Please design the body that holds down the outlet valve in a corrosion-proof vacuum pump and limits its opening. Heights are from the valve's seat in the pump head.

On the seat lies a rubber disc, 21.8 mm across and 1.2 mm thick. Its rim, outside 18 mm, must be pressed to 1 mm. Its flap, 12.5 mm across, covers four 3.5 mm holes and may lift 1.3 mm toward your part.

The pocket around the body is 24 mm across. Its floor is 2 mm up, around a recess 22 mm across that goes down to the seat, and its mouth is 19 mm up, where a flat plate closes it. Over the centre the plate has a hollow 10.3 mm across and 4 mm deep. The gas leaves sideways through a 9 mm passage centred 9.5 mm up, and a 2 mm O-ring seals above that.

Exhaust pressure of 1 bar gauge pushes the body outward with 0.1 × π × 12² = 45 N. Condensate may be acid. The body comes out for wiping without tools. Each pump has two: 3,000 a year.

The foot has two jobs: its edge clamps the disc and its hollow stops the flap. The hollow is 18 mm across and 1.5 mm deep, which is 0.2 mm for the squeeze of the rim plus 1.3 mm of lift.

Six 3.5 mm holes on a 6.9 mm radius carry the gas up. They leave a solid centre 10.3 mm across, on which the open flap lands. Together they measure 58 mm², against 38 mm² in the seat, because the open flap covers part of them. They also pass just outside the 10 mm core of the waist, so they can be drilled straight.

The waist, 7 mm high, collects the gas all round and passes it to the side passage whichever way the body is turned.

A shoulder 1 mm above the foot's edge rests on the pocket's floor and fixes the squeeze. A 9 mm knob lets fingers pull the body out.

Acid condensate calls for PTFE. The body is turned from rod, with its O-ring groove, and then drilled.

The model, in build123d:

```python
"""Outlet valve body. Its hollow foot stops the flap.

z = 0 is the foot's edge, 1 mm above the valve's seat, and z points out of the pocket.
SEAT_Z, POCKET_FLOOR and HEAD_T are heights from the pump head's joint face, 7 mm below the seat.
"""

from build123d import *

UP = (Align.CENTER, Align.CENTER, Align.MIN)
CUT = Mode.SUBTRACT
EDGE = 0.5
HEAD_T = 26
DISC_D, DISC_T, NIP = 21.8, 1.2, 0.2  # a valve disc is clamped by its rim, which seals, and its flap springs shut
LIFT = 1.3
CAGE_D = 18
SEAT_Z = 7
POCKET_FLOOR = 9
BODY_Z = SEAT_Z + DISC_T - NIP
VALVE_L, CAGE_H = HEAD_T - BODY_Z, NIP + LIFT
OUTLET_D = 24
VALVE_PLAY = 0.05
SEAL_DEPTH = 1.55
SEAL_AT = 14.2
SEAL_W = 2.5
WAIST_FROM, WAIST_TO, WAIST_D = 5.5, 12.5, 10
KNOB_D = 9
KNOB_NECK = 6
KNOB_GAP = 2
KNOB_H = 3.5
HOLE_D = 3.5
CAGE_HOLES = PolarLocations(6.9, 6).locations


def turned(*profile):
    """A solid of revolution about z from (radius, z) corners."""
    with BuildPart() as solid:
        with BuildSketch(Plane.XZ):
            Polygon(*profile, align=None)
        revolve(axis=Axis.Z)
    return solid.part


def valve_foot(pocket):
    """The spigot that clamps the disc's rim, and the shoulder that stops it on the pocket's floor."""
    r, shoulder = pocket / 2 - VALVE_PLAY, POCKET_FLOOR - BODY_Z
    return [(DISC_D / 2 - 0.2, 0), (DISC_D / 2, 0.2), (DISC_D / 2, shoulder), (r - EDGE, shoulder), (r, shoulder + EDGE)]


def valve_blank(pocket):
    r, root, knob = pocket / 2 - VALVE_PLAY, pocket / 2 - SEAL_DEPTH, VALVE_L + KNOB_GAP
    return turned((0, 0), *valve_foot(pocket), (r, WAIST_FROM), (WAIST_D / 2, WAIST_FROM), (WAIST_D / 2, WAIST_TO), (r, WAIST_TO),
                  (r, SEAL_AT), (root, SEAL_AT), (root, SEAL_AT + SEAL_W), (r, SEAL_AT + SEAL_W), (r, VALVE_L),
                  (KNOB_NECK / 2, VALVE_L), (KNOB_NECK / 2, knob), (KNOB_D / 2, knob), (KNOB_D / 2, VALVE_L + KNOB_H), (0, VALVE_L + KNOB_H))


with BuildPart() as body:
    add(valve_blank(OUTLET_D))
    Cylinder(CAGE_D / 2, CAGE_H, align=UP, mode=CUT)
    with Locations(*CAGE_HOLES):
        Cylinder(HOLE_D / 2, WAIST_FROM, align=UP, mode=CUT)

result = body.part
```
